Each hinge on the back of a freezer has a strong spring and a moving nut in an open steel channel. Cover it, so that fingers and dust stay out.

Datum is the channel's lower end, on the cabinet's back. The channel is 44.6 mm wide over its 2 mm cheeks, stands 40 mm out and is 188 mm tall. Above that the hinge's leaf swings, so the top must stay open and nothing may rise past 188 mm. Each cheek has two windows, 11 mm tall, centred 38 and 142 mm up and reaching from 8.4 to 14.4 mm off the cabinet. The hinge's knuckle stands 44 mm out; stay inside that. The spring's seat has a tab through each cheek, which stands 0.5 mm past the outer face, 53 to 57 mm up and 17 to 31 mm off the cabinet.

The cover goes on last, and comes off when the spring is adjusted. It carries no load beyond a knock against a wall. 200,000 a year, two per freezer.

A box with 2 mm walls, moulded in ABS, slips over the channel from behind. It is 50 mm wide and 188 mm tall, and it starts 4 mm below the channel, so its closed bottom clears the steel and its open top ends 4 mm short of the leaf's space. It stands 42 mm off the cabinet, inside the knuckle.

Plain tapering sides would foul the tabs of the spring's seat by up to 0.1 mm each. So each side has a groove on its inner face, 0.5 mm deep and from 50 to 60 mm above the channel's lower end. It clears the tab by about 0.4 mm and leaves 1.5 mm of wall. It runs from the edge next to the cabinet to 33 mm off the cabinet, so the tool still opens straight.

The channel already has windows, so the cover snaps into them and needs no screws. Four barbs, 10 mm wide, reach 0.7 mm past the cheeks' outer faces. Their holding faces slope, so they wedge against the windows' edges and take up the tolerance instead of rattling.

Barbs inside a box would normally need moving cores. Here a slot in the cover's back lies over each one, and a fixed pin of the mould reaches through it to form the barb. The tool opens straight, which keeps it cheap.

The part in CadQuery (millimetres):

```python
"""Hinge cover. z = 0 is the back of the cabinet. y points up, toward the open top; y = 0 is 90 mm above the channel's lower end."""

import cadquery as cq

CHANNEL_W = 44.6
CHANNEL_D = 40
COVER_L = 188
BARB_Y = 52
BARB_Z = 14
TAB_Y = -35  # middle of the spring seat's tabs


def cover_body(inset):
    return (
        cq.Workplane("XY", origin=(0, inset, 2))
        .rect(CHANNEL_W + 5.4 - 2 * inset, COVER_L)
        .extrude(CHANNEL_D - inset, taper=0.6)
    )


barb_windows = (
    cq.Workplane("XY", origin=(0, 0, CHANNEL_D + 2))
    .rarray(CHANNEL_W - 0.9, 2 * BARB_Y, 2, 2)
    .rect(2.7, 11)
    .extrude(BARB_Z - (CHANNEL_D + 2), taper=0.6)
)

# grooves 0.5 deep in the sides, for the seat's tabs; they are open toward the cabinet
tab_grooves = (
    cq.Workplane("XY", origin=(0, TAB_Y, 2))
    .rect(CHANNEL_W + 2.4, 10)
    .extrude(31, taper=0.6)
)

x = CHANNEL_W / 2
# the barbs' sloping backs take up the tolerance
barbs = (
    cq.Workplane("XZ", origin=(0, -BARB_Y, 0))
    .polyline([
        (x + 1.1, BARB_Z - 6),
        (x + 1.1, BARB_Z + 0.9),
        (x - 0.7, BARB_Z),
        (x - 0.7, BARB_Z - 0.8),
    ])
    .close()
    .extrude(5, both=True)
    .mirror("YZ", union=True)
    .mirror("XZ", union=True)
)

cover = (
    cover_body(0)
    .faces(">Z").edges().fillet(1)
    .cut(cover_body(2))
    .cut(barb_windows)
    .cut(tab_grooves)
    .union(barbs)
)

result = cover
```
